A robotic mower's cutter guard has a bay in its front edge, in which the caster swivels. Feet could reach the blades through that bay, and this part closes it off while still letting grass in.

Datum: lawn under the caster's swivel axis; y forward, z up, mm.

- Caster: sweeps a full circle of 49 radius, from the lawn up to z 70.
- Guard: four bosses face down at z 55, at (±62, -50) and (±62, -34), cored for 2.9 screws.
- Shell's front above: y 76. Stay behind it.
- The lower edge has to be 30 to 45 above the lawn, with no gap wider than 20 round the front half.
- Low kerbs hit it at 0.42 m/s with 8 kg behind them.
- Wet, gritty, cleaned with a hose.
- 20,000 a year, one per mower.

The shape follows from the caster: a U that runs round it at 55 mm, 6 mm clear of its sweep, and ends on the guard's four bosses. The outside is at 69 mm, behind the shell's front.

The front of the U hangs 100 mm ahead of its screws, and takes 0.7 J from a kerb. A flat strip would bend. This one is a channel: a plate of 14 × 2.6 mm with a skirt 4 mm deep outside and a lip 8 mm deep inside. It is open downward, so water drains. Up and down it is some 25 times as stiff as the flat strip, but against twist an open channel gains little, here 1.7 times. A kerb that catches only the tips of the teeth still twists the front, so the first mouldings have to be run against one.

Round the front half, seven teeth, 26° apart, reach down to z 39, with about 17 mm between their tips. Grass passes and a foot doesn't. Each tooth is a U in section with its round back outward: stiff against a push from ahead, without a thick core that would sink.

Glass-filled polypropylene gives stiffness and doesn't take up water. Everything points down, so the mould needs no slides.

The model, in CadQuery:

```python
"""Front comb. Origin: the lawn under the middle of the cutter's disc, 180 behind the caster's swivel axis. CUT_Y, CASTER_Y and COMB_SCREWS count from the wheels' axle."""

import cadquery as cq

CUT_Y = 140
CASTER_Y = 320
THIN = 2.4
SMALL_CLEAR = 3.3
TEETH_Z = 37
GUARD_T = 2.6
CASTER_ROOM, COMB_W, COMB_Z, COMB_SCREWS = 55, 69, 55, [(62, 270), (62, 286)]

under, caster = COMB_Z - GUARD_T, CASTER_Y - CUT_Y


def comb_tooth(z0, z1, deep=(13, 7)):
    """A tooth of U section; its round back stands on the origin and faces +x."""
    rings = []
    for z, r, wall, back in ((z0, 6, 3, deep[0]), (z1, 5.3, 2, deep[1])):
        q = r - wall
        rings.append(
            cq.Workplane("XY", origin=(0, 0, z))
            .moveTo(-6, -r)
            .threePointArc((r - 6, 0), (-6, r))
            .lineTo(-back, r)
            .lineTo(-back, q)
            .lineTo(-6, q)
            .threePointArc((q - 6, 0), (-6, -q))
            .lineTo(-back, -q)
            .lineTo(-back, -r)
            .close()
            .val()
        )
    return cq.Workplane(obj=cq.Solid.makeLoft(rings, True))


def comb_places():
    return [(side * x, y - CUT_Y) for x, y in COMB_SCREWS for side in (1, -1)]


def comb_outline(inset, z0, z1, lean=0.1):
    """The front comb's U, round the caster."""
    rings = []
    for z, move in ((z0, lean), (z1, 0)):
        w = COMB_W - inset - move
        y0 = COMB_SCREWS[0][1] - CUT_Y - 7 - inset + move
        rings.append(
            cq.Workplane("XY", origin=(0, 0, z))
            .moveTo(w, y0)
            .lineTo(w, caster + 1)
            .tangentArcPoint((1, caster + w), relative=False)
            .lineTo(-1, caster + w)
            .tangentArcPoint((-w, caster + 1), relative=False)
            .lineTo(-w, y0)
            .close()
            .val()
        )
    return cq.Workplane(obj=cq.Solid.makeLoft(rings, True))


comb = comb_outline(0, under - 4, COMB_Z).cut(comb_outline(THIN, under - 5, under, -0.1))

# a stiffening lip
lip_y = COMB_SCREWS[0][1] - CUT_Y - 6
lip = comb_outline(COMB_W - CASTER_ROOM - THIN, under - 8, under + 1, 0.15).intersect(
    cq.Workplane("XY", origin=(0, lip_y, 0)).box(
        2 * COMB_W, caster + COMB_W - lip_y, COMB_Z, centered=(True, False, False)
    )
)
comb = comb.union(lip).cut(comb_outline(COMB_W - CASTER_ROOM, under - 9, COMB_Z + 1, -0.2))

tooth = comb_tooth(COMB_Z - 1.5, TEETH_Z + 2, (11, 7)).translate((COMB_W - 0.5, 0, 0))
for k in range(7):
    comb = comb.union(tooth.rotate((0, 0, 0), (0, 0, 1), 12 + 26 * k).translate((0, caster, 0)))

comb = comb.cut(
    cq.Workplane("XY", origin=(0, 0, under - 1))
    .pushPoints(comb_places())
    .circle(SMALL_CLEAR / 2)
    .extrude(GUARD_T + 2)
)

result = comb
```
